In each shoulder gearbox of a delta robot, this shaft carries the last gear wheel inside and the arm outside. Distances run from the gear case's front face, minus inward.

- Taper roller bearings 40 × 68 × 19, at −95 to −76 and −30 to −11.
- Gear wheel: bore 44, from −76 to −48, keyed 12 wide. A second toothed ring turns on its hub and must not slide forward.
- Oil seal for a 40 mm shaft, at −7.5 to −0.5.
- Arm: its middle lies at +42, and its hub is 38 deep behind that. It must come off for repair, and go back at the same angle.
- An M12 screw may pull the arm on with 50 kN; its washer needs the shaft to end by +45.
- Torque: 190 N m either way, many times a minute; 1100 N m in a single blow.
- 450 a year.

For the arm I choose a 1 in 10 cone, from 39.2 mm down to 35.1. It has no play under reversing torque, and lets go when it is pressed off. With 50 kN and a friction of 0.12 it holds 50 × 0.12 × 18.6 / (0.05 + 0.12) = 656 N m, over three times the working torque. A 10 mm key sets the angle and takes the rest of a blow. Even at the small end, with 31 mm left beside the keyway, 1100 N m gives about 190 MPa of shear.

Behind the cone, a 40 mm land serves seal and front bearing. A 70 mm collar keeps the loose toothed ring in place, and the wheel sits on 44 mm, so it slides over the rear bearing's seat.

On a pressed seat, the wheel's key fails in the 1100 N m blow. A press of 0.03 mm holds 550 N m at best; the other 550 N m put 25 kN on the key's straight flank, 10 × 3 mm in the wheel. That is 830 MPa, and a C45 key yields at about 500. So the seat is 43.98 mm, 0.02 mm under the wheel's bore, and the wheel is bonded on with a retaining compound of 25 MPa shear strength: over 3200 mm² it holds 25 × 3200 × 0.022 = 1760 N m, and the key only sets the angle. Seat and bore are degreased, and the compound is brushed into the bore only: the shaft then pushes the surplus to the rear, away from the loose toothed ring, and it is wiped off before the rear bearing goes on.

The shaft is turned from 16MnCr5, with keyways and the M12 thread cut soft. It is case-hardened only up to the cone, so that the thread stays tough. Seats and cone are ground in one holding, which keeps the arm true to the bearings.

The part in OpenSCAD (millimetres):

```openscad
// Output shaft.

$fn = 96;
eps = 0.01;

SPLIT_COLLAR = 70;
SHAFT_CONE = [for (z = [2, 43]) [(39.4 - z / 10) / 2, z]];  // 1 in 10
SHAFT_END = 44;  // an M12 screw draws the hub on with 50 kN: the cone holds 650 N m; a key clocks it, and takes the rest of a blow on a buffer

// The wheel's seat is 0.02 under its bore, for a retaining compound that takes a blow on a buffer; the key only clocks the wheel
WHEEL_SEAT = 43.98;
JOURNAL = 40.02;
SHOULDER = 52;
edge = 1;  // Every free edge has a lead-in
seat_edge = (WHEEL_SEAT - JOURNAL) / 4;

// Half section (r, z)
OUTPUT_SHAFT = [
    [0, -95],
    [JOURNAL / 2 - edge, -95],
    [JOURNAL / 2, -95 + edge],
    [JOURNAL / 2, -76],
    [WHEEL_SEAT / 2 - seat_edge, -76],
    [WHEEL_SEAT / 2, -76 + seat_edge],
    [WHEEL_SEAT / 2, -48],
    [SPLIT_COLLAR / 2 - edge, -48],
    [SPLIT_COLLAR / 2, -48 + edge],
    [SPLIT_COLLAR / 2, -44.5 - edge],
    [SPLIT_COLLAR / 2 - edge, -44.5],
    [SHOULDER / 2, -44.5],
    [SHOULDER / 2, -30 - edge],
    [SHOULDER / 2 - edge, -30],
    [JOURNAL / 2, -30],
    [JOURNAL / 2, 2 - edge],
    SHAFT_CONE[0],
    SHAFT_CONE[1],
    [SHAFT_CONE[1][0] - 1, SHAFT_END],
    [0, SHAFT_END]
];

// M12 thread in the shaft's end
TAP = 12;
PITCH = 1.75;
TAP_DEPTH = 24;
DRILL = 10.2;
DRILL_DEPTH = TAP_DEPTH + 2 * PITCH;

// DIN 6885 A
module key(shaft, w, h, length, sunk, z) {
    translate([shaft / 2 - sunk, 0, z])
        rotate([0, 90, 0])
            hull()
                for (side = [-1, 1])
                    translate([side * (length - w) / 2, 0, 0])
                        cylinder(d = w, h = h);
}

module tapped_hole() {
    rotate_extrude()
        polygon([
            [0, eps],
            [TAP / 2, eps],
            [TAP / 2, -TAP_DEPTH],
            [DRILL / 2, -TAP_DEPTH],
            [DRILL / 2, -DRILL_DEPTH],
            [0, -DRILL_DEPTH - 0.3 * DRILL]
        ]);
}

difference() {
    rotate_extrude() polygon(OUTPUT_SHAFT);

    // output key
    key(shaft = 44, w = 12, h = 8, length = 22, sunk = 5, z = -62);
    // hub key
    key(shaft = 37, w = 10, h = 8, length = 36, sunk = 5, z = 23);

    translate([0, 0, SHAFT_END]) tapped_hole();
}
```
